The outer walls of our air shower's side boxes are single 1.2 mm sheets, 1000 wide, and drum under air pressure. Please design a stiffener: two per wall, upright, 170 either side of the middle, four per cabin and 1200 a year.

Heights are from the floor. Laps of the deck below and the cap above lie on the wall up to 580 and down to 2080. Allow for 400 Pa from inside. In one of the boxes the rib also steadies a plenum. The plenum's ear faces the wall 25 mm off it, with a 10 mm spacer fixed behind it, and an M5 screw at height 1491 on the rib's centreline. That screw is driven from the passage, with nobody able to reach behind. Filtered air flows past, and paint will not get into closed corners.

A top-hat section suits a rib that is spot welded to a thin wall: both brims take welds and the wall closes the section. The ear fixes the height. With 25 mm to the wall and a 10 mm spacer, the crown must stand 15 off. It is 40 wide, with 15 mm brims.

Each rib carries a strip of wall about 335 wide. At 400 Pa over 1.5 m that is 400 x 0.335 x 1.5²/8 = 38 N m. Together with the wall under it, the section has a modulus near 770 mm³, so the stress is about 50 MPa.

The length of 1470 fits between the laps with 15 to spare at each end. A 6.4 mm hole in the crown, 161 above the rib's middle, takes a pressed-in M5 nut, so the screw needs no second hand. All four ribs have the hole, which keeps them one part. The sheet is 1.2 mm, galvanised because powder will not reach inside the hat.

The model, in FreeCAD:

```python
"""Wall rib. In the fan box, a nut in its crown takes the plenum's ear.
x runs up the rib from its middle, which sits 1330 above the floor; z runs from the wall into the box."""

import math

import FreeCAD as App
import Part
from FreeCAD import Vector

T = 1.2
T_PLATE = 2
FLANGE = 20  # spot-welded laps
LOW_SEAM = 590
RAIL = 60
DECK = LOW_SEAM - RAIL / 2
RIB_CROWN = 40
RIB_DEPTH = 15
RIB_Z = 1330
RIB_LENGTH = 1470
BRIM = 15
PORT_GAP = 4
CLINCH_NUTS = {4: (5.4, 7.9, 2), 5: (6.4, 8.7, 2), 6: (8.7, 11, 4)}  # shank, body, height
PLENUM_Z = DECK + T + PORT_GAP + T_PLATE  # the top of the plenum's floor, which lies on a gasket
PLENUM_HEIGHT = 890
PLENUM_CAULK = 4
STAY_Z = PLENUM_HEIGHT + FLANGE + PLENUM_CAULK + 10


def rounded(corners):
    """Face within a closed line of (point, radius) corners; radius 0 leaves a corner sharp."""
    points = [p for p, r in corners]
    arcs = []
    for k, (p, r) in enumerate(corners):
        if not r:
            arcs.append((p,))
            continue
        a = (points[k - 1] - p).normalize()
        b = (points[(k + 1) % len(points)] - p).normalize()
        half = a.getAngle(b) / 2
        setback = r / math.tan(half)
        middle = p + (a + b).normalize() * (r / math.sin(half) - r)
        arcs.append((p + a * setback, middle, p + b * setback))
    edges = []
    for arc, following in zip(arcs, arcs[1:] + arcs[:1]):
        if len(arc) == 3:
            edges.append(Part.Arc(*arc).toShape())
        edges.append(Part.LineSegment(arc[-1], following[0]).toShape())
    return Part.Face(Part.Wire(edges))


def bent(points, t=T):
    """Section of a folded sheet, in the YZ plane. The metal lies left of the line; each inside radius is t."""
    line = [Vector(0, y, z) for y, z in points]
    ways = [(b - a).normalize() for a, b in zip(line, line[1:])]
    lefts = [Vector(0, -w.z, w.y) for w in ways]
    other = [p + (a + b) * (t / (1 + a.dot(b))) for p, a, b in zip(line, lefts[:1] + lefts, lefts + lefts[-1:])]
    line_radii, other_radii = [0], [0]
    for a, b in zip(ways, ways[1:]):
        left_turn = a.cross(b).x > 0
        line_radii.append(2 * t if left_turn else t)
        other_radii.append(t if left_turn else 2 * t)
    line_radii.append(0)
    other_radii.append(0)
    return rounded(list(zip(line, line_radii)) + list(zip(other, other_radii))[::-1])


def hat(crown, height, t=T):
    half = crown / 2 - t
    return bent([(-crown / 2 - BRIM, 0), (-half, 0), (-half, height - t), (half, height - t), (half, 0), (crown / 2 + BRIM, 0)], t)


def hat_bar(length, crown, height, t=T):
    """A top-hat section along x, its brims on z = 0."""
    return hat(crown, height, t).translated(Vector(-length / 2, 0, 0)).extrude(Vector(length, 0, 0))


part = hat_bar(RIB_LENGTH, RIB_CROWN, RIB_DEPTH)
nut_place = Vector(PLENUM_Z + STAY_Z - RIB_Z, 0, RIB_DEPTH)
part = part.cut(Part.makeCylinder(CLINCH_NUTS[5][0] / 2, 4, nut_place, Vector(0, 0, -1)))

result = part
Part.show(result)
```
